Dirt that a robot vacuum's brush roller throws back along the floor escapes behind the suction mouth. Add a soft lip there.

Datum: a line on the underside of the roller's guard, 1 mm behind the mouth's rear edge; X forward, Z up. The floor is at z -5. The guard's underside is flat for 14 mm behind the datum, and the lip is fixed there. The mouth is 161 mm wide. The roller turns about x 17.5, z 14, and its bristles reach 19.6 mm from that axis; the lip must stay clear of them.

It meets hard floor, carpet and door sills, and the robot drives both ways. It has to give way without tearing off or holding the robot back. Each robot has one, so 50,000 a year.

The section is the same all along, so it is an extruded profile in natural rubber, cut to 158 mm. That leaves 1.5 mm at each end of the mouth.

A flat foot, 5.5 mm wide where it meets the guard and 1.2 thick, is glued to the guard behind the datum. From it a blade 0.8 mm thick hangs upright, with its front face at x -1.5, down to z -4.6, which is 0.4 mm above the floor. It doesn't rub on hard floor, so it neither wears nor brakes there, yet stops all but the finest grit. A blade that slopes forward would also be a ramp that leads dirt up toward the roller, but the upright one gives that up.

That slope would fail the need to give way when the robot drives forward. A sill's edge or carpet pile then pushes the tip back and down, and a sloping blade is about 6 mm long under a root only 4.4 mm above the floor, so it can't swing past upright. It would dig in, and could hold the robot back or tear off. The upright blade is 3.4 mm long under a root 3.8 mm above the floor, so it folds either way.

At 0.8 mm thick the blade is about half as stiff as it would be at 1.0. At rest its tip is about 7 mm clear of the bristles. Folded flat forward, when the robot backs over carpet or a sill, the tip comes to x 1.9, z -1.2. That is 21.8 mm from the roller's axis, so 2.2 mm clear. The root is 24.3 mm from the axis, so even a tip pressed further up into the mouth stays over 1 mm clear. A sloping blade, pressed up flat against the guard, would reach 1 mm into the bristles.

The model, in build123d:

```python
"""Scraper lip."""

from build123d import *

DRAFT = 1.0
ARCH_Y = 82


def polygon(points, inset=0, r=0):
    area = sum(a[0] * b[1] - a[1] * b[0] for a, b in zip(points, [*points[1:], points[0]]))
    with BuildSketch() as sketch:
        Polygon(*(points if area > 0 else points[::-1]), align=None)
        if inset:
            offset(amount=-inset, kind=Kind.INTERSECTION)
        if r:
            fillet(sketch.vertices(), r)
    return sketch.sketch


def prisms(sketch, z0, z1, draft=DRAFT, on=Plane.XY):
    """Extrudes a sketch from z0, where it has its size, to z1; a positive draft narrows it on the way."""
    start, solids = on.offset(z0), []
    way = start.z_dir * (1 if z1 > z0 else -1)
    for face in sketch.faces():
        solid = Solid.extrude(start * face, way * abs(z1 - z0))
        walls = [f for f in solid.faces() if abs(f.normal_at().dot(way)) < 0.5]
        solids.append(solid.draft(walls, Plane(start.origin, z_dir=way), draft) if draft else solid)
    return solids


def pull(sketch, z0, z1, draft=DRAFT, mode=Mode.ADD, on=Plane.XY):
    add(prisms(sketch, z0, z1, draft, on), mode=mode)


def across(sketch, y0, y1, mode=Mode.ADD):
    """Extrudes a side view (x, z) from y0 to y1."""
    pull(sketch, -y0, -y1, 0, mode, Plane.XZ)


LIP = [(-6, 0), (-6, -1.2), (-2.3, -1.2), (-2.3, -4.6), (-1.5, -4.6), (-1.5, -1.2), (-0.5, 0)]  # the blade hangs upright, so that it folds either way

with BuildPart() as lip:
    across(polygon(LIP), 3 - ARCH_Y, ARCH_Y - 3)

result = lip.part
```
